Two interchangeable halves, front and rear, press a transformer's three coils down. Design one half. x and y are from the core's middle, z from the spacer blocks it presses on.

- Coil tubes round the limbs: 216 × 324 mm, corner radius 68, at x 0 and ±395. They end at z −15; the limbs, 200 × 314 mm, go on up.
- Yoke: above z 7, out to y 157. Bands under it at x ±157.5, 40 × 2 mm.
- M16 tie rods: x ±197.5 and ±592.5, y 190. Their nuts leave 26 mm for the beam.
- Copper bars, 80 mm wide, rise at each limb in front, out to y 231. At the rear a 10 kV lead, 9.4 mm thick, rises at each limb at y 210 and bends out over the beam.
- Front: M12 bolts at x ±125, ±322.5, ±510, y 283.
- Rear: M8 bolts at x −273, −122, 273, y 244, and x −291, −104, 291, y 282; a cleat is screwed to the edge at y 305, x ±195 and ±495.
- Beside 10 kV leads, in oil at 100 °C. Short-circuit thrust: to be tested.
- 400 a year.

This beam lies among live leads and in the coils' stray field, so it is laminated pressboard, sawn to 1300 mm and routed.

It is 25 mm thick where the tie rods bend it. Tongues reach in on both sides of each limb to within 1 mm of the middle, so the two halves support the spacer blocks nearly all round. In the windows the tongues are 7 mm thick. They fill the room under the yoke, which then backs them when the coils push up. Grooves 44 mm wide and 3 mm deep clear the yoke's bands.

A notch of 84 mm at each limb, out to y 234, lets the 80 mm bars through in front and the 10 kV leads at the rear.

Both halves get the bolt holes for front and rear, and the edge's pilot holes for the cleat. That costs a few extra holes, but there is only one part to make and it can't be fitted on the wrong side.

The part in CadQuery (millimetres):

```python
"""Press beam. Notched for the leads. Both beams have the holes for the bar brace's and the line cleats' bolts, so that either fits on either side."""

import math
import cadquery as cq

LV_PITCH = 250
HV_Y = 290
LIMB_PITCH = 395
WINDOW_H = 534
PACKETS = ((200, 113), (190, 124), (175, 135), (155, 144), (135, 150), (110, 154), (80, 157))  # strip width, half depth
CORE_Y = PACKETS[-1][1]
CLAMP_L = 1300
RIB_IN = 40
BAND_GROOVE_W = 44
BAND_GROOVE_H = 3
BAND_GROOVE_Y = 147
TIE_Y = 190
BEAM_Y = 305
BEAM_T = 25
TONGUE_PLAY = 1
NOTCH_W, NOTCH_Y, NOTCH_R = 84, 234, 10
SPACER_T = 15
CORNER_X, CORNER_Y = 40, 94
COIL_H = 490
TONGUE_T = (WINDOW_H - COIL_H) / 2 - SPACER_T
CORE_TUBE = (66.5, 68)
HV_INNER = (110.5, 121)
LINK_X = (LIMB_PITCH + LV_PITCH) / 2
BRACE_BOLT_OUT, BRACE_BOLT_Y = 510, 283
LINE_SIDES = (1, -1, -1)
LINE_OUT = 170
LINE_Y = CORNER_Y + sum(HV_INNER) / 2
POST_X = 495
CLEAT_SCREW_XS, PILOT_D, PILOT_DEPTH = (-POST_X, -195, 195, POST_X), 3.5, 40
LINE_CLEAT_BOLTS, LINE_CLEAT_ALONG = 42, 125  # it stands on the press beam, so far along the lead from the coil's start
M8_HOLE, M12_HOLE, M16_HOLE = 9, 14, 18
LIMB_XS = [-LIMB_PITCH, 0, LIMB_PITCH]
TIE_XS = [k * LIMB_PITCH / 2 for k in (-3, -1, 1, 3)]
RIB_XS = [x - math.copysign(RIB_IN, x) for x in TIE_XS]
YOKE_BAND_XS = RIB_XS[1:3]
BRACE_BOLT_XS = sorted(side * x for side in (-1, 1) for x in (LV_PITCH / 2, LINK_X, BRACE_BOLT_OUT))


def rounded_blocks(xs, width, depth, radius, height, z=0):
    """Blocks with rounded upright edges, centred on y = 0."""
    return (
        cq.Workplane("XY", origin=(0, 0, z))
        .pushPoints([(x, 0) for x in xs])
        .rect(width, depth)
        .extrude(height)
        .edges("|Z")
        .fillet(radius)
    )


def coil_beam(thickness, pilot_xs):
    """Half of a pressure plate, with its face for the spacer blocks on z = 0. Its tongues reach to the middle on both sides of each limb,
    and in the windows they fill the room up to the yoke."""
    limbs = rounded_blocks(LIMB_XS, 2 * (CORNER_X + CORE_TUBE[1]), 2 * (CORNER_Y + CORE_TUBE[1]), CORE_TUBE[1], thickness)
    # The back: room for the yoke and its bands
    yoke = cq.Workplane("XY", origin=(0, 0, TONGUE_T)).box(
        2 * LIMB_PITCH, 2 * (CORE_Y + TONGUE_PLAY), thickness, centered=(True, True, False)
    )
    bands = rounded_blocks(YOKE_BAND_XS, BAND_GROOVE_W, 2 * BAND_GROOVE_Y, NOTCH_R, thickness, TONGUE_T - BAND_GROOVE_H)
    # The outer edge takes the cleats' screws
    pilots = (
        cq.Workplane("XZ", origin=(0, BEAM_Y, thickness / 2))
        .pushPoints([(x, 0) for x in pilot_xs])
        .circle(PILOT_D / 2)
        .extrude(PILOT_DEPTH)
    )
    return (
        cq.Workplane("XY")
        .box(CLAMP_L, BEAM_Y - TONGUE_PLAY, thickness, centered=(True, False, False))
        .translate((0, TONGUE_PLAY, 0))
        .cut(limbs)
        .pushPoints([(x, TIE_Y) for x in TIE_XS])
        .circle(M16_HOLE / 2)
        .cutBlind(thickness)
        .cut(yoke)
        .cut(bands)
        .cut(pilots)
    )


def line_cleat_places():
    """Each stands across a line lead, on its slanted way from the coil's start to under the bushings."""
    angle = math.degrees(math.atan2(LINE_OUT, HV_Y - LINE_Y))
    return [
        cq.Location((x, LINE_Y, 0), (0, 0, 1), -side * angle) * cq.Location((0, LINE_CLEAT_ALONG, 0))
        for x, side in zip(LIMB_XS, LINE_SIDES)
    ]


def line_cleat_bolts():
    return [
        (place * cq.Location((side * LINE_CLEAT_BOLTS / 2, 0, 0))).toTuple()[0][:2]
        for place in line_cleat_places()
        for side in (-1, 1)
    ]


result = (
    coil_beam(BEAM_T, CLEAT_SCREW_XS)
    .cut(rounded_blocks(LIMB_XS, NOTCH_W, 2 * NOTCH_Y, NOTCH_R, BEAM_T))
    .pushPoints([(x, BRACE_BOLT_Y) for x in BRACE_BOLT_XS])
    .circle(M12_HOLE / 2)
    .cutBlind(BEAM_T)
    .pushPoints(line_cleat_bolts())
    .circle(M8_HOLE / 2)
    .cutBlind(BEAM_T)
)
```
